The control head of a handheld robot turns by hand on top of its grip, and all cables pass through the pivot. Design that pivot; 12 a year. Heights count from the seam between grip and head. The grip is split into two shells, whose top wall reaches from −10 to 0 and leaves an 18.05 mm hole. Under this wall, down to −13.2, there is room for a flange: 26.4 mm round, but only 22.8 mm from front to back. Two M2 screws in each shell come down through this wall at 11 mm radius, 40 degrees either side of the fore-and-aft line. The head's socket has an 18 mm bore, from height 0.2 to 11.7. Two M2 screw tips point inward from it at height 7 and must keep the head on. An O-ring of 15.5 x 1.5 mm at height 2.5 must brake the turning. A cable plug of 12 x 6.4 mm has to pass. The worst load is 50 N, pushed sideways on the head 57 mm up.

The plug sets the inside and the socket the outside, which leaves a thin tube that needs metal. I turn it from aluminium 6061, with journal, grooves and bore in one chucking so they run true.

The journal is 17.95 mm, for 0.05 mm of play, and the bore 14 mm. Both grooves go down to 15.6 mm. In the lower one the O-ring has 1.2 mm of room for its 1.5 mm cord, a squeeze of a fifth. The upper one is a 2.2 mm track for the screw tips. Under both, the wall is 0.8 mm: at the lower one, 50 N × 55.5 mm over 131 mm³ is 21 MPa.

A 3 mm flange under the grip's wall has four M2 threads, two for each shell, so it ties the halves together at the neck. Two flats, 22.4 mm apart, fit it inside the grip.

The model, in FreeCAD:

```python
"""Spigot. The head's hollow pivot, with the O-ring's groove and the track for the head's two screws. Its flange ties both shells.
The seam between grip and head is at z = 184; x runs fore and aft."""

import math
import FreeCAD as App
import Part
from FreeCAD import Vector

SIDES = (-1, 1)
LEAD_IN = 0.3
BELLY = [(7, 15.5, 17.5, 15.5, 3.2), (13, 18.5, 20, 20, 3.2), (22, 21, 22.5, 22.5, 3.2), (37, 25, 26.5, 24.5, 3.2),
         (52, 29, 31.5, 26.5, 3.2), (67, 32, 33.5, 28, 3.2), (82, 34.5, 33, 28.5, 3.2), (97, 34.5, 29.5, 26.5, 3),
         (112, 28, 22.5, 20.5, 2.8), (127, 20, 17.5, 16.5, 2.6), (142, 16, 14.5, 15.6, 2.5), (162, 14, 14, 15.8, 2.5),
         (184, 14, 14.5, 15.8, 2.4)]
NECK_Z = BELLY[-1][0]
SPIGOT_D, SPIGOT_H, SPIGOT_BORE, SPIGOT_PLAY, NECK_TOP = 18, 11, 14, 0.05, 10  # NECK_TOP: the wall that carries the spigot
SPIGOT_FLANGE = (26, 22.4, 3)
SPIGOT_SCREWS = (11, 40)
RING_W = 2
RING_Z = 186.5
TRACK_D, TRACK_W, TRACK_Z = 15.6, 2.2, 191  # the tips of the head's screws run here and keep the head on; TRACK_D is the floor of both grooves


def polar(r, angle):
    return r * math.cos(math.radians(angle)), r * math.sin(math.radians(angle))


def lead_in(at, way, d):
    """The chamfer at the mouth of a bore that runs along way."""
    return Part.makeCone(d / 2 + LEAD_IN, d / 2 - LEAD_IN, 2 * LEAD_IN, at, way)


def spigot_holes():
    r, angle = SPIGOT_SCREWS
    return [polar(side * r, hand * angle) for side in SIDES for hand in SIDES]


flange, flats, thick = SPIGOT_FLANGE
top = NECK_Z + SPIGOT_H
bottom = NECK_Z - NECK_TOP - thick

spigot = Part.makeCylinder((SPIGOT_D - SPIGOT_PLAY) / 2, NECK_TOP + SPIGOT_H, Vector(0, 0, NECK_Z - NECK_TOP))
spigot = spigot.makeChamfer(0.6, [e for e in spigot.Edges if abs(e.CenterOfMass.z - top) < 0.01])

plate = Part.makeCylinder(flange / 2, thick, Vector(0, 0, bottom))
plate = plate.common(Part.makeBox(flats, flange + 1, thick, Vector(-flats / 2, -(flange + 1) / 2, bottom)))
for x, y in spigot_holes():
    plate = plate.cut(Part.makeCylinder(1, thick + 2, Vector(x, y, bottom - 1)))  # M2
spigot = spigot.fuse(plate).removeSplitter()

for z, width in ((RING_Z, RING_W), (TRACK_Z, TRACK_W)):
    base = Vector(0, 0, z - width / 2)
    groove = Part.makeCylinder(SPIGOT_D, width, base).cut(Part.makeCylinder(TRACK_D / 2, width, base))
    spigot = spigot.cut(groove)

spigot = spigot.cut(Part.makeCylinder(SPIGOT_BORE / 2, top - bottom + 2, Vector(0, 0, bottom - 1)))
for z, way in ((top, -1), (bottom, 1)):
    spigot = spigot.cut(lead_in(Vector(0, 0, z), Vector(0, 0, way), SPIGOT_BORE))

result = spigot.removeSplitter()
Part.show(result)
```
